Two planetary stages of a reducer run inside one fixed internal gear, which is also the middle of the case. Stations start at its rear face; its front face is at 36.5 mm.

- First planets: three, 24 teeth, 12 mm off the axis, from 10.6 to 16.5 mm. Second planets: three, 27 teeth, 11.25 mm off the axis, from 21.9 to 33.9 mm. Module 0.5, 25°, profile shift −0.25; 444 N per mesh in the second stage.
- Carriers of 34 mm turn inside.
- Front housing: 50 mm across, spigot 37.48 mm, 2.5 mm long. A 38 × 1 mm O-ring in its rear face seals on the ring's front face. Four M2 screws enter 3.3 mm on a 44.5 mm circle.
- Motor plate: spigot 38.98 mm, 4.7 mm long, with an O-ring. Four M2.5 screws enter 4.5 mm on the same circle.
- Spring pins of 2.5 mm enter 4 mm on a 45 mm circle: two in front, opposite each other and midway between screws; one behind, 22.5° from a screw.
- Reaction torque 28.4 N·m from the teeth and 1.6 N·m from the motor plate. Grease inside, dust outside.
- 1,500 a year.

Both planet sets fit the same ring: 24 + 2 × 24 = 72 teeth and 27 + 2 × 22.5 = 72. One straight broach therefore cuts all the teeth in a single pass. For that, the tooth roots, 37.0 mm across, stay inside both registers, 37.5 mm in front and 39 mm behind.

The blank is turned from quenched and tempered 42CrMo4 tube. The teeth are induction hardened, and the registers are ground afterwards so that they run true.

The teeth run from 10.0 to 33.85 mm, where the housing's spigot needs its room. Their tips are cut back to 35 mm, which clears the planets' fillets and leaves the carriers 0.5 mm all round.

The outside matches the 50 mm housing. That leaves 1.25 mm of steel outside the pin holes and 6.5 mm behind the tooth roots. The rear register's lead-in chamfer lets the O-ring slide in.

CAD program (build123d, mm):

```python
"""Ring gear, its rear face at z = 0 and its front toward +z.

The Z_... stations count from the mounting face of the output flange, 55.5 mm in front of that rear face.
"""

from math import acos, cos, pi, radians, sin, tan
from typing import NamedTuple
from build123d import *

BODY_D, SEAM = 50, 0.25
PLATE_T = 8.5
LENGTH, HOUSING_L = 64, 19
RING_L = LENGTH - HOUSING_L - PLATE_T
SCREW_CIRCLE, SCREW_ANGLE = 44.5, 22.5
SCREW_ANGLES = [SCREW_ANGLE + 90 * k for k in range(4)]
LEAD, EDGE = 0.3, 0.2  # lead-in chamfers, also of the pin holes; countersinks of threads


class Thread(NamedTuple):
    d: float
    pitch: float
    depth: float

    @property
    def drill(self):
        return round(self.d - self.pitch, 2)

    @property
    def drilled(self):
        return self.depth + 1.6 * self.pitch


class Screw(NamedTuple):
    d: float
    length: float
    head: float
    key: float
    hole: float
    seat: float


class Bearing(NamedTuple):
    bore: float
    outside: float
    width: float
    inner: float  # outside of the inner ring
    outer: float  # bore of the outer ring


class Stage(NamedTuple):
    sun: int
    planet: int
    width: float
    pin: float
    neck: float  # the pin's two ends
    bore: float  # needle race in the planet
    needles: int
    needle_l: float
    washer: float
    web: float  # carrier in front of the planets
    plate: float  # carrier plate behind them
    middle: float  # room for the sun
    screw: Screw
    thread: Thread
    aside: float = 0  # angle of the screws from the posts' middles, where dowels stand beside them

    @property
    def orbit(self):
        return MODULE * (self.sun + self.planet) / 2

    @property
    def window(self):
        return self.width + 2 * WASHER_T + PLANET_PLAY

    @property
    def pin_stations(self):
        """From the pin's rear end: its rear shoulder, its front shoulder and its front end."""
        rear = self.plate - PIN_SUNK + PIN_PLAY
        front = rear + self.window - PIN_PLAY
        return rear, front, front + self.web - PIN_SUNK

    @property
    def stack(self):
        """Plate, window and web: the way of the reamer through a carrier with its plate screwed on."""
        return self.plate + self.window + self.web

    @property
    def screw_angles(self):
        clocked, *others = [a + self.aside for a in POST_ANGLES]
        return [clocked + PLATE_CLOCKING, *others]

    @property
    def pocket(self):
        return self.planet_tip + 2 * POCKET_ROOM

    @property
    def sun_tip(self):
        return MODULE * (self.sun + 2 + 2 * SHIFT)

    @property
    def planet_tip(self):
        return MODULE * (self.planet + 2 - 2 * SHIFT)

    @property
    def race(self):
        """The pin's middle, on which the needles run."""
        return self.pin - RACE_PLAY

    @property
    def ratio(self):
        return 1 + RING_TEETH / self.sun


FRONT_THREAD = Thread(2, 0.4, 4.5)
REAR_THREAD = Thread(2.5, 0.45, 6)
DOWEL_D = 2.5
DOWEL_CIRCLE, DOWEL_DEPTH = 45, 4.5  # drilled H12; the two in front take the torque of the teeth and the motor plate, 667 N each
FRONT_DOWELS, REAR_DOWELS = [a + 45 for a in SCREW_ANGLES[::2]], [180]
FRONT_REGISTER_D = 37.5
REAR_REGISTER_D = 39
SPIGOT_L, SPIGOT_ROOM = 2.5, 0.15  # the front spigot is plain from end to end
DRILL_POINT = 140
MODULE, PRESSURE_ANGLE, THINNING, PLANETS = 0.5, 25, 0.015, 3
SHIFT = 0.25  # profile shift in modules: outward on the suns, inward on planets and ring
RING_TEETH, RING_TIP_D = 72, 35  # tips shortened to clear the planets' fillets
TEETH_PAST = 0.3  # the ring's teeth end just behind the first stage
FIRST = Stage(sun=24, planet=24, width=5.9, pin=4, neck=3, bore=7, needles=11, needle_l=5.8, washer=9.5, web=2, plate=1.8, middle=18.4,
              screw=Screw(d=2, length=6, head=4.5, key=1.3, hole=2.2, seat=4.8), thread=Thread(2, 0.4, 5))
SECOND = Stage(sun=18, planet=27, width=12, pin=6.3, neck=5, bore=9.3, needles=16, needle_l=11.8, washer=11.5, web=3, plate=2.1, middle=14.5,
               screw=Screw(d=2.5, length=8, head=5.6, key=1.5, hole=2.7, seat=5.9), thread=Thread(2.5, 0.45, 6.8), aside=8)
POCKET_ROOM = 0.5
PLANET_ANGLES = [90 + 360 / PLANETS * k for k in range(PLANETS)]
POST_ANGLES = [a + 180 / PLANETS for a in PLANET_ANGLES]
PLATE_CLOCKING = 3  # one screw of each carrier plate stands off by this angle, so that the plate goes back only as it was reamed
WASHER_T = 0.3
PLANET_PLAY = 0.15
PIN_PLAY, PIN_SUNK = 0.1, 0.15  # a pin's shoulders are shut in between web and plate, and its ends lie under their faces
THRUST_GAP = 0.5
RACE_PLAY = 0.01
FRONT_BEARING, BEARING_SUNK = Bearing(20, 37, 9, 26, 32), 0.3
REAR_BEARING = Bearing(20, 32, 7, 23.8, 28.6)  # 6804-2RS; its contact seals keep the grease in
PRELOAD = 0.07  # each inner ring is drawn in by its end play and 0.02 more, about 250 N
RIB_T = 1.6
ABUT_H = 0.4
Z_RING_FRONT = -HOUSING_L
Z_RING_REAR = Z_RING_FRONT - RING_L
Z_RIB = -BEARING_SUNK - FRONT_BEARING.width
Z_REAR_BEARING = Z_RIB - RIB_T - REAR_BEARING.width
Z_ABUT = Z_REAR_BEARING + PRELOAD
Z_WEB_2 = Z_ABUT - ABUT_H - SECOND.web
Z_PLATE_2 = Z_WEB_2 - SECOND.window - SECOND.plate
Z_WEB_1 = Z_PLATE_2 - THRUST_GAP - FIRST.web
Z_TEETH_END = Z_WEB_1 - FIRST.window - TEETH_PAST
TEETH_FROM, TEETH_TO = Z_TEETH_END - Z_RING_REAR, RING_L - SPIGOT_L - SPIGOT_ROOM


def polar(radius, angle):
    return radius * cos(radians(angle)), radius * sin(radians(angle))


def section(*corners):
    """Half section of a turned piece, from corners (diameter, z) or (diameter, z, chamfer)."""
    with BuildSketch(Plane.XZ) as sketch:
        Polygon(*[(d / 2, z) for d, z, *_ in corners], align=None)
        for d, z, *cut in corners:
            if cut:
                chamfer(sketch.vertices().sort_by_distance((d / 2, z))[0], cut[0])
    return sketch.sketch


def point_h(d):
    return d / 2 / tan(radians(DRILL_POINT / 2))


def tapped_hole(thread):
    """A blind tapped hole with its countersink and drill point, mouth at z = 0."""
    with BuildPart() as hole:
        revolve(section((0, 0), (thread.d + EDGE, 0), (thread.d, -EDGE / 2), (thread.d, -thread.depth), (thread.drill, -thread.depth),
                        (thread.drill, -thread.drilled), (0, -thread.drilled - point_h(thread.drill))), Axis.Z)
    return hole.part


def dowel_hole():
    """A drilled blind hole for a spring pin, with its lead-in, mouth at z = 0."""
    with BuildPart() as hole:
        revolve(section((0, 0), (DOWEL_D + 2 * LEAD, 0), (DOWEL_D, -LEAD), (DOWEL_D, -DOWEL_DEPTH), (0, -DOWEL_DEPTH - point_h(DOWEL_D))), Axis.Z)
    return hole.part


def on_face(z, radius, angles, rear=False):
    """Places on a circle in the face at z; on a rear face they look toward -z."""
    return [Pos(*polar(radius, a), z) * Rot(180 * rear, 0, 0) for a in angles]


def half_tooth(teeth, radius, thickness):
    """Half the angle, in degrees, that an involute tooth of that pitch thickness spans at a radius."""
    pitch, alpha = MODULE * teeth / 2, radians(PRESSURE_ANGLE)
    roll = acos(min(pitch * cos(alpha) / radius, 1))
    return (thickness / 2 / pitch + tan(alpha) - alpha - tan(roll) + roll) * 180 / pi


def tooth_thickness(shift):
    return MODULE * (pi / 2 + 2 * shift * tan(radians(PRESSURE_ANGLE)))


def space_flank(teeth, shift, mouth_d, inside=False):
    """One flank of a tooth space as (radius, angle from its middle), from the mouth to the root fillet; and the root radius."""
    way, datum = 1 if inside else -1, MODULE * (teeth / 2 + shift)
    radii = [mouth_d / 2 + (datum + way * MODULE - mouth_d / 2) * k / 7 for k in range(8)]
    half = [half_tooth(teeth, r, tooth_thickness(shift) + way * THINNING) for r in radii]
    return [(r, a if inside else 180 / teeth - a) for r, a in zip(radii, half)], datum + way * 1.25 * MODULE


def tooth_spaces(teeth, shift, mouth_d, z, inside=False):
    """The spaces of an outer gear with a tooth on +x, or of an inner gear with a space on +x."""
    flank, root = space_flank(teeth, shift, mouth_d + (-0.1 if inside else 0.1), inside)
    with BuildSketch() as space:
        with BuildLine():
            left = Spline([polar(r, a) for r, a in flank])
            right = Spline([polar(r, -a) for r, a in flank])
            ThreePointArc(left @ 1, (root, 0), right @ 1)
            ThreePointArc(left @ 0, (flank[0][0], 0), right @ 0)
        make_face()
    with BuildSketch(Plane.XY.offset(z)) as sketch:
        with PolarLocations(0, teeth, 0 if inside else 180 / teeth):
            add(space.sketch)
    return sketch.sketch


with BuildPart() as ring:
    revolve(section((REAR_REGISTER_D, 0, LEAD), (BODY_D, 0, SEAM), (BODY_D, RING_L, SEAM), (FRONT_REGISTER_D, RING_L, LEAD), (FRONT_REGISTER_D, TEETH_TO),
                    (RING_TIP_D, TEETH_TO, LEAD), (RING_TIP_D, TEETH_FROM, LEAD), (REAR_REGISTER_D, TEETH_FROM)), Axis.Z)
    extrude(tooth_spaces(RING_TEETH, -SHIFT, RING_TIP_D, 0, inside=True), RING_L, dir=(0, 0, 1), mode=Mode.SUBTRACT)
    with Locations(on_face(RING_L, SCREW_CIRCLE / 2, SCREW_ANGLES)):
        add(tapped_hole(FRONT_THREAD), mode=Mode.SUBTRACT)
    with Locations(on_face(0, SCREW_CIRCLE / 2, SCREW_ANGLES, rear=True)):
        add(tapped_hole(REAR_THREAD), mode=Mode.SUBTRACT)
    with Locations(on_face(RING_L, DOWEL_CIRCLE / 2, FRONT_DOWELS) + on_face(0, DOWEL_CIRCLE / 2, REAR_DOWELS, rear=True)):
        add(dowel_hole(), mode=Mode.SUBTRACT)

result = ring.part
```
